- Covers the front castor on each side of a parcel cart, so that no foot gets under the wheel.
- Datum: the underside of the cart's side tube, 260 mm above the floor, at the middle of the skirt's length. The skirt's outer face lies 2 mm inside the tube's outer face.
- Fixing: two 4.2 mm screws go up into the tube, 10.5 mm in from the skirt's face and 111 mm to each side.
- Length available: 346 mm, up to the next skirt. A splice plate joins them with two M5 bolts, 16 mm from the end, 65 and 135 mm below the datum.
- A corner guard bolts on outside: two M5, 135 mm ahead, 55 and 180 mm down.
- Stays of 1.9 mm sheet hang from the cart's ribs, down to 58 mm above the floor, and back the skirts against knocks. One stands 0.5 mm behind this skirt's wall, 167.5 mm ahead of the middle. The other backs the next skirt, 203 mm behind the middle.
- The castor swivels 35 mm behind the middle, 128 mm in from the skirt's face. Its wheel sweeps a radius of 115 mm.
- Floor clearance: at least 40 mm.
- Kicks and knocks from other carts. The cart should stay light. 6 a year, left and right.

The skirt must be light, stiff against kicks and fit both sides. I laser cut it from 1.52 mm 5052-H32, which folds without cracking, and bend it into a channel: 342 mm long and 210 mm high, with 24 mm flanges. Its lower edge then stands 50 mm above the floor.

The upper flange takes the screws. The lower one stiffens the free edge and turns it away from ankles. Two 8 mm holes in it let a screwdriver through to the screws above. On its two screws alone the skirt would fold under a hard kick low down, so it leans on the stays.

At full width the lower flange would reach into the castor's sweep. So a 180 mm long notch leaves only 12 mm of it there, ending 116 mm from the swivel axis, just outside the 115 mm sweep.

Splice holes, guard holes and notch are repeated symmetrically about the middle. The same piece then fits left and right, at the cost of a few open holes.

The part in build123d (millimetres):

```python
"""Front skirt."""

from build123d import *

X, Y, Z = Vector(1, 0, 0), Vector(0, 1, 0), Vector(0, 0, 1)
SIDES = (1, -1)  # left, right
CUT = Mode.SUBTRACT
GAUGE_16 = 1.52
CLEAR = {3: 3.4, 4: 4.5, 5: 5.5, 6: 6.6, 8: 9, 12: 13}
SHEET_R = 2
CART_X = 365
CART_Z = 310
CART_TUBE = (25, 50)
CART_UNDER = CART_Z - CART_TUBE[1]
SKIRT_X, SKIRT_Z, SKIRT_FLANGE, SKIRT_Y = CART_X - 2, 50, 24, ((494, 836), (840, 1520))
SKIRT_SCREW_END = 60
SKIRT_NOTCH, SKIRT_SLOT_END, SKIRT_SLOT_Z = (12, 180), 50, (232, 250)
SPLICE_Z = 160
SPLICE_EDGE = 16
SPLICE_BOLT_Z = 35
GUARD_SCREWS = [(530, 80), (530, 205)]


def at(point, way=Z, across=None):
    """The place whose z axis points that way."""
    way = Vector(way).normalized()
    return Location(Plane(Vector(point), x_dir=across or (X if abs(way.X) < 0.9 else Y), z_dir=way))


def both(half):
    return -half, half


def outline(plane, points, radius=0, corners=None):
    """A sketch through points, with all corners or the numbered ones rounded."""
    with BuildSketch(plane) as sketch:
        Polygon(*points, align=None)
        if radius:
            fillet([v for v in sketch.vertices() if corners is None or any((Vector(v) - Vector(points[k])).length < 1e-4 for k in corners)], radius)
    return sketch.sketch


def slab(plane, u, v, radius=0):
    """A sketch of the rectangle between two pairs of coordinates."""
    return outline(plane, [(u[0], v[0]), (u[1], v[0]), (u[1], v[1]), (u[0], v[1])], radius)


def block(x, y, z, radius=0, mode=Mode.ADD):
    extrude(slab(Plane.XY.offset(min(z)), x, y, radius), abs(z[1] - z[0]), mode=mode)


def pegs(points, way, d, length, mode=Mode.ADD):
    with Locations(*[at(p, way) for p in points]):
        Cylinder(d / 2, length, align=(Align.CENTER, Align.CENTER, Align.MIN), mode=mode)


def holes(points, way, d, depth):
    pegs(points, way, d, depth, CUT)


def folded(plane, points, thickness, radius):
    """The section of a bent sheet: points follow one face, and the metal lies to their left."""
    ways = [(Vector(b) - Vector(a)).normalized() for a, b in zip(points, points[1:])]
    lefts = [Z.cross(w) for w in (ways[0], *ways, ways[-1])]
    other = [Vector(p) + (a + b) * (thickness / (1 + a.dot(b))) for p, a, b in zip(points, lefts, lefts[1:])]
    with BuildSketch(plane) as sketch:
        Polygon(*points, *[(p.X, p.Y) for p in reversed(other)], align=None)
        for k, (a, b) in enumerate(zip(ways, ways[1:]), 1):
            inner, outer = (other[k], points[k]) if a.cross(b).Z > 0 else (points[k], other[k])
            fillet(sketch.vertices().sort_by_distance(Vector(inner))[0], radius)
            fillet(sketch.vertices().sort_by_distance(Vector(outer))[0], radius + thickness)
    return sketch.sketch


ends = SKIRT_Y[0]
front = True

half, low = (ends[1] - ends[0]) / 2, SKIRT_Z - CART_UNDER
screws = [(CART_X - CART_TUBE[0] / 2 - SKIRT_X, y) for y in both(half - SKIRT_SCREW_END)]
with BuildPart() as panel:
    extrude(folded(Plane.XZ, [(-SKIRT_FLANGE, low), (0, low), (0, 0), (-SKIRT_FLANGE, 0)], GAUGE_16, SHEET_R), half, both=True)
    holes([(*p, 0) for p in screws], -Z, CLEAR[4], GAUGE_16)
    holes([(*p, low) for p in screws], Z, 8, GAUGE_16)  # for the screwdriver
    holes([(0, y, SPLICE_Z + z - CART_UNDER) for y in both(half - SPLICE_EDGE) for z in both(SPLICE_BOLT_Z)], -X, CLEAR[5], GAUGE_16)
    if front:
        holes([(0, s * (y - sum(ends) / 2), z - CART_UNDER) for s in SIDES for y, z in GUARD_SCREWS], -X, CLEAR[5], GAUGE_16)
        block((-SKIRT_FLANGE - 5, SKIRT_NOTCH[0] - SKIRT_FLANGE), both(SKIRT_NOTCH[1] / 2), (low, low + GAUGE_16), 4, CUT)  # room for the castor to swivel
    else:
        extrude(slab(Plane.YZ, both(half - SKIRT_SLOT_END), [z - CART_UNDER for z in SKIRT_SLOT_Z], 4), -GAUGE_16, mode=CUT)

result = panel.part
```
